Behind this cover lie the plugs of a robot's shoulder drive, so it has to come off with a flat blade and no other tool. It completes the domed end of a barrel 138 mm across, half an ellipsoid 57 mm deep. Measured from its seat, which is 19.5 mm under the dome's pole, the barrel has a recess of 100.5 mm diameter, a bore of 94.7 mm to 2.8 mm deep with an 18° lead-in 1 mm long, then an opening of 92.7 mm to 9.2 mm deep, which widens behind at 45°. For the blade, a round notch of 6.35 mm diameter is sunk 1 mm into the seat at the recess's edge; it reaches in to 48.6 mm from the axis, which is 1.4 mm under the rim of a 100 mm cover. An O-ring of 92 × 1.5 mm lies in the bore. The arm is white, gets knocked and splashed, and 400 are built a year.

The cover must snap, seal and match a white dome. One moulding in white PC-ABS does all three, and that blend takes knocks and lets thin catches spring.

The crown follows the ellipsoid with a 2.5 mm wall. Below it a skirt of 92.3 mm diameter squeezes the O-ring in its 94.7 mm bore: the gap is 1.2 mm for a 1.5 mm cord, or 20%. A 0.6 mm collar above enters the lead-in and shuts the ring's groove.

Under the ring the skirt is cut away except for four catches. Their hooks reach 0.5 mm behind the opening and bear on its 45° slope, so a blade under the rim makes them slide back out instead of breaking.

The mould's gate sits on a flat cut 0.4 mm into the rim, which keeps its stub clear of the recess.

The part in CadQuery (millimetres):

```python
"""Shoulder cover."""

import math
import cadquery as cq

SKIN = 138
FACE, TIP, DOME, BLEND, COVER = 12, -139, 57, 40, 100
LIMB = [(-150, -69, 69, 69), (-119, -71, 69, 69), (-90, -88, 0, 50), (-50, -104, -15, 56), (0, -114, -15, 56)]
COVER_WALL = 2.5
SKIRT_PLAY = 0.2
COVER_COLLAR = 0.6  # enters the lead-in and shuts the O-ring's groove
GATE_FLAT, GATE_DRAFT = 0.4, 1  # a flat on each cover's rim keeps the gate's vestige clear of the link
CATCH_ROOT, CATCH_DEPTH, CATCH_HOOK, CATCH_WIDTH, CATCH_SPREAD = 3.4, 9.2, 0.5, 9, 0.55  # a dome's four sprung catches


def faired(rows, span):
    """A smooth line through rows, by their first size: the corners between them are rounded over about the span."""
    first, last = rows[0][0] - 2 * span, rows[-1][0] + 2 * span
    keys, table = [row[0] for row in rows], []
    for at in range(first, last + 1):
        k = min(max(sum(key <= at for key in keys), 1), len(rows) - 1)
        t = min(max((at - keys[k - 1]) / (keys[k] - keys[k - 1]), 0), 1)
        table.append([a + (b - a) * t for a, b in zip(rows[k - 1][1:], rows[k][1:])])
    for _ in range(3):
        padded = table[:1] * (span // 2) + table + table[-1:] * (span // 2)
        table = [[sum(column) / span for column in zip(*padded[k:k + span])] for k in range(len(table))]

    def row_at(at):
        k, t = divmod(min(max(at - first, 0), last - first - 1), 1)
        return [a + (b - a) * t for a, b in zip(table[int(k)], table[int(k) + 1])]

    return row_at


def blended(a, b, width):
    """Distance to two bodies that are joined with a blend of that width."""
    return min(a, b) - max(width - abs(a - b), 0) ** 3 / (6 * width ** 2)


def eased(t):
    t = min(max(t, 0), 1)
    return t * t * (3 - 2 * t)


limb_at = faired(LIMB, 21)


def outside(x, y, z):
    """How far a point lies outside the link: its limb blended into its barrel. The blend runs out toward the band and the cover."""
    r = SKIN / 2
    x0, x1, half = limb_at(z)
    limb = (math.hypot((2 * x - x0 - x1) / (x1 - x0), y / half) - 1) * math.sqrt((x1 - x0) / 2 * half)
    limb, radius = -blended(-limb, -z - 10, 20), math.hypot(y, z)
    width = 3 + (BLEND - 3) * eased((FACE - x) / 30)
    barrel = math.hypot(max(TIP + DOME - x, 0) * r / DOME, radius) - r
    return blended(barrel, limb, 3 + (width - 3) * eased((x - TIP) / 45))


def crest(r):
    """How far the end of the barrel stands from the link's middle plane, at that radius."""
    start, near = TIP + 40, 0
    while outside(start - near - 1.5, 0, r) < 0:
        near += 1.5
    far = near + 1.5
    for _ in range(16):
        mid = (near + far) / 2
        if outside(start - mid, 0, r) < 0:
            near = mid
        else:
            far = mid
    return abs(start - near)


seat = round(2 * (crest(COVER / 2) - 2)) / 2
opening = COVER - 8 + 0.7
gland = opening + 2


def cover_outline(inset, radius):
    """Points of the cover's crown from the axis out to that radius, or of a face that lies so far under it."""
    points = []
    for r in (radius * k / 8 for k in range(9)):
        slope = (crest(r + 0.5) - crest(abs(r - 0.5))) if r else 0
        points.append((r, crest(r) - seat - inset * math.hypot(1, slope)))
    return points


def cover_skirt():
    """(radius, z) round the skirt from the collar inward. The catches hook behind the opening with a ramp of 45 degrees, so they let go again."""
    r = opening / 2 - SKIRT_PLAY
    tip, crown = r + SKIRT_PLAY + CATCH_HOOK, -CATCH_DEPTH - CATCH_HOOK
    return [(r, -COVER_COLLAR), (r, SKIRT_PLAY - CATCH_DEPTH), (tip, crown), (tip, crown - 0.3),
            (r - 0.3, crown - 2.5), (r - 1.2, crown - 2.5)]


def between_catches():
    """What is left out of a dome's skirt. Its edge leads into the O-ring."""
    r = opening / 2 - SKIRT_PLAY
    catches = (
        cq.Sketch()
        .push([(side * CATCH_SPREAD * r, -8) for side in (-1, 1)])
        .trapezoid(CATCH_WIDTH + 1, 16, 85, angle=180)
    )
    return (
        cq.Workplane("XZ")
        .polyline([(0, -CATCH_ROOT), (r - 0.5, -CATCH_ROOT), (r + 0.1, 0.9 - CATCH_ROOT),
                   (r + 2, 0.9 - CATCH_ROOT), (r + 2, -15), (0, -15)])
        .close()
        .revolve(360, (0, 0, 0), (0, 1, 0))
        .cut(cq.Workplane("XZ").placeSketch(catches).extrude(2 * r, both=True))
    )


def rounded_ceiling(points, foot, radius):
    """The curve under the crown, cut off where an arc leads into the skirt, and that arc's middle and end on the line to the skirt's foot."""
    curve = cq.Edge.makeSpline([cq.Vector(x, 0, z) for x, z in points])
    across, foot = cq.Vector(0, 1, 0), cq.Vector(foot[0], 0, foot[1])
    inward = (cq.Vector(points[-1][0], 0, points[-1][1]) - foot).normalized().cross(across)
    start = near = curve.paramAt(0)
    far = curve.paramAt(1)
    for _ in range(50):
        at = (near + far) / 2
        touch = curve.positionAt(at, mode="parameter")
        centre = touch + across.cross(curve.tangentAt(at, mode="parameter")) * radius
        if (centre - foot).dot(inward) > radius:
            near = at
        else:
            far = at
    end = centre - inward * radius
    middle = centre + (touch + end - centre * 2).normalized() * radius
    return curve.trim(start, at), (middle.x, middle.z), (end.x, end.z)


def make_cover():
    skirt = cover_skirt()
    outer = cover_outline(0, COVER / 2 - 0.04)
    inner = cover_outline(COVER_WALL, skirt[-1][0] - 0.4)
    collar = gland / 2 - 2 * SKIRT_PLAY
    ceiling, arc_middle, arc_end = rounded_ceiling(inner, skirt[-1], 1)
    cover = (
        cq.Workplane("XZ")
        .newObject([ceiling])
        .toPending()
        .threePointArc(arc_middle, arc_end)
        .polyline([*reversed(skirt), (collar - 0.05, -COVER_COLLAR), (collar, 0), (COVER / 2, 0), outer[-1]], includeCurrent=True)
        .spline(outer[-2::-1], includeCurrent=True)
        .lineTo(*inner[0])
        .wire()
        .revolve(360, (0, 0, 0), (0, 1, 0))
    )
    roots = ((collar, 0), skirt[0])
    cover = (
        cover.edges("%CIRCLE")
        .filter(lambda e: any(math.hypot(e.radius() - r, e.Center().z - z) < 0.01 for r, z in roots))
        .fillet(0.4)
    )

    draft = math.radians(GATE_DRAFT)
    gate = cq.Plane(origin=(COVER / 2 - GATE_FLAT, 0, 0), xDir=(0, 1, 0), normal=(math.cos(draft), 0, math.sin(draft)))
    return cover.cut(cq.Workplane(gate).rect(100, 100).extrude(10)).cut(between_catches())


result = make_cover()
```
